Three of these stand inside the housing of a hanging robot and take the lifting load past its thin lid. Heights are from the top face of the chassis, a 3 mm aluminium sheet.

- Below: an M6 screw with a 17 mm washer pulls the part on to the chassis.
- The lid's underside is at 79 mm. The lid is 1.5 mm thick, needs support there and has a 10.6 mm hole.
- A hose flange rests on this part at 81.9 mm. An M6 x 25 screw comes down through 10 mm of flange and bracket.
- The part must not turn while either screw is tightened.
- Worst load: 1.7 kN along it, either way, with 170 N sideways at the top.
- It's part of the earth path. Keep within 20 mm diameter.
- 900 a year.

Two faces have to be held at once, the lid at 79 mm and the flange at 81.9 mm. A stepped pillar does both: 16 mm bar up to the lid, then a 10 mm neck through its hole. The flange stands on the bare neck, so the sheet is never squeezed and earth passes metal to metal.

The neck round its M6 thread is the weakest section. The pull gives 1700 / 50 mm² = 34 MPa and the side load about 80 MPa more, well within 6061-T6.

At the foot, two flats 10 mm apart key the pillar into a matching slot in the chassis. They're 2.5 mm long, shorter than the sheet is thick, so the washer clamps the sheet against the pillar's shoulder. Both threads are 19 mm deep. The part is turned and tapped from bright bar, and only the flats need milling.

The part in FreeCAD (millimetres):

```python
"""Pillar. Two flats key its foot into the chassis; the lid lies on its shoulder, and its neck carries the spigot."""

import FreeCAD as App
import Part
from FreeCAD import Vector

GASKET_ROOM = 1.4
ROOF_TOP = 115
SHEET_T = 1.5
LID_TOP = 200
CHASSIS_T = 3
PILLAR_D = 16
PILLAR_NECK_D = 10
PILLAR_FLATS = 10
PILLAR_TENON = 2.5
PILLAR_THREAD_L = 19
FLOOR_Z = ROOF_TOP + SHEET_T
CHASSIS_Z = FLOOR_Z + CHASSIS_T
PILLAR_L = LID_TOP - SHEET_T - CHASSIS_Z
C = 0.5
PITCH = {3: 0.5, 4: 0.7, 5: 0.8, 6: 1, 8: 1.25}


def turn(*corners):
    """Revolves the section through corners (radius, z) about z."""
    points = [Vector(r, 0, z) for r, z in corners]
    face = Part.Face(Part.makePolygon(points + points[:1]))
    return face.revolve(Vector(0, 0, 0), Vector(0, 0, 1), 360)


def holes(places, d, depth):
    """Holes that run from each place's point along its direction."""
    return [Part.makeCylinder(d / 2, depth, point, direction) for point, direction in places]


def drilled(places, d, depth):
    """Blind holes that end in the drill's point."""
    tips = [Part.makeCone(d / 2, 0, 0.3 * d, point + direction * depth, direction) for point, direction in places]
    return holes(places, d, depth) + tips


def tapped(places, d, depth):
    """Blind threads, each with its tap drill three pitches deeper."""
    return holes(places, d, depth) + drilled(places, d - PITCH[d], depth + 3 * PITCH[d])


top = PILLAR_L + SHEET_T + GASKET_ROOM
pillar = turn(
    (0, -PILLAR_TENON),
    (PILLAR_D / 2 - C, -PILLAR_TENON),
    (PILLAR_D / 2, -PILLAR_TENON + C),
    (PILLAR_D / 2, PILLAR_L - C),
    (PILLAR_D / 2 - C, PILLAR_L),
    (PILLAR_NECK_D / 2, PILLAR_L),
    (PILLAR_NECK_D / 2, top - 0.3),
    (PILLAR_NECK_D / 2 - 0.3, top),
    (0, top),
)
for x in (PILLAR_FLATS / 2, -PILLAR_FLATS / 2 - PILLAR_D):
    pillar = pillar.cut(Part.makeBox(PILLAR_D, PILLAR_D, PILLAR_TENON, Vector(x, -PILLAR_D / 2, -PILLAR_TENON)))
ends = [(Vector(0, 0, -PILLAR_TENON), Vector(0, 0, 1)), (Vector(0, 0, top), Vector(0, 0, -1))]
for tool in tapped(ends, 6, PILLAR_THREAD_L):
    pillar = pillar.cut(tool)

result = pillar.removeSplitter()
Part.show(result)
```
